Guard for the open gear under a turning column; 120 a year, in dusty halls. Heights are from the floor, angles from the arm's side.

- It turns with a round table, Ø692, from 395 to 418 high, and is joined to its rim. A foot plate, Ø688, lies on the table up to 440.
- The fixed drum below is Ø640 and ends at 335.
- Gear teeth run from 342 to 388 high. The pinion at 180° reaches radius 330.
- A fixed post stands outside, from radius 360.
- At 0° a striker, 36 wide at radius 350, passes outward from 405 to 440 high.
- At 155° a fitter greases the teeth and gauges their backlash: a window of at least 90 × 45 there, with a screwed cover.
- A ring, 4 thick, closes the bottom to within 5 of the drum.

The table's rim gives the inside diameter, 692 mm, and the post limits the outside. A 4 mm wall makes Ø700 and leaves 10 mm to the post. The blank is laser-cut from S235 with all its openings, then rolled and seam-welded.

The skirt is 140 mm high, from 300 to 440 mm. It overlaps the fixed drum by 35 mm, so no straight view leads to the large gear's teeth, and it ends level with the foot plate. The pinion clears it by 16 mm, but reaches 10 mm past the drum: its tips show from below through the ring's 5 mm gap. They lie 40 mm above the gap, which is too narrow to let a finger reach them.

A notch, 37 mm wide and 35 mm deep, is open at the top and lets the striker through. The window is 100 × 52 mm with its middle at 364 mm high, so it shows the whole tooth width. Beside it are four M5 threads for the cover; 4 mm of wall gives them five turns. Both rims are broken by 0.3 mm for the hands. So are the window's edges, inside and outside: the fitter reaches in through it to the teeth, and edges left sharp by the laser would cut the hand.

The part in build123d (millimetres):

```python
"""Skirt. Its lower rim is z = 0, 300 above the floor; the arm's side is +x."""

import math
from build123d import *

EDGE_BREAK = 0.3  # on cut edges that a hand meets: by chamfer mill, tumbler or flap disc


def polar(r, angle):
    return r * math.cos(math.radians(angle)), r * math.sin(math.radians(angle))


def corners(x, y):
    return [(-x, -y), (x, -y), (x, y), (-x, y)]


SKIRT_D, SKIRT_T, SKIRT_Z, SKIRT_H = 700, 4, 300, 140
TABLE_D = SKIRT_D - 2 * SKIRT_T
SKIRT_HATCH = dict(d=SKIRT_D, angle=155, z=364, w=100, h=52, rim=16)  # the teeth are greased and their backlash is gauged through it
STRIKER_ROOT = 28
STRIKER_H = 35
DOWN = (Align.CENTER, Align.CENTER, Align.MAX)


def holes(face, points, d, depth):
    """Holes from a face of the part in work."""
    with Locations(face), Locations(*points):
        Cylinder(d / 2, depth, align=DOWN, mode=Mode.SUBTRACT)


def shell_window(d, t, angle, z, w, h):
    """A window in a rolled shell, w wide in the flat."""
    arc = math.degrees(w / (d / 2 - t / 2))
    with BuildSketch(Plane.XZ.rotated((0, 0, angle - arc / 2))) as window, Locations((d / 2, z)):
        Rectangle(4 * t, h)
    revolve(window.sketch, Axis.Z, arc, mode=Mode.SUBTRACT)


def wall_face(d, angle, z):
    """On a round wall, looking outward, y upward."""
    return Plane((*polar(d / 2, angle), z), polar(1, angle + 90), polar(1, angle))


def hatch_screws(hatch):
    """M5 in the cover's corners, each as its angle and height from the hatch's middle."""
    return corners(math.degrees((hatch["w"] + hatch["rim"]) / hatch["d"]), hatch["h"] / 2 - 8)


def hatch_taps(hatch, floor):
    return [wall_face(hatch["d"], hatch["angle"] + angle, hatch["z"] + z - floor) for angle, z in hatch_screws(hatch)]


def hatch_opening(hatch, t, floor):
    shell_window(hatch["d"], t, hatch["angle"], hatch["z"] - floor, hatch["w"], hatch["h"])
    for face in hatch_taps(hatch, floor):
        holes(face, [(0, 0)], 5, t + 1)


def turn(profile, mode=Mode.ADD):
    """Revolves (diameter, z) points about Z."""
    with BuildSketch(Plane.XZ) as section:
        Polygon(*[(d / 2, z) for d, z in profile], align=None)
    revolve(section.sketch, Axis.Z, mode=mode)


def sleeve(bore, d, z0, z1, mode=Mode.ADD):
    turn([(bore, z0), (d, z0), (d, z1), (bore, z1)], mode)


SKIRT_NOTCH = (0, SKIRT_H, STRIKER_ROOT + 9, 2 * STRIKER_H)  # for the striker: angle, middle, width and height, open above

with BuildPart() as piece:
    sleeve(TABLE_D, SKIRT_D, 0, SKIRT_H)
    chamfer(piece.edges().filter_by(GeomType.CIRCLE), EDGE_BREAK)
    shell_window(SKIRT_D, SKIRT_T, *SKIRT_NOTCH)
    hatch_opening(SKIRT_HATCH, SKIRT_T, SKIRT_Z)
    # The window's long edges, inside and outside; those of the taps and through the wall are shorter
    middle = wall_face(SKIRT_D, SKIRT_HATCH["angle"], SKIRT_HATCH["z"] - SKIRT_Z).origin
    chamfer([edge for edge in piece.edges() if (edge.center() - middle).length < SKIRT_HATCH["w"] and edge.length > SKIRT_HATCH["h"] / 2], EDGE_BREAK)

result = piece.part
```
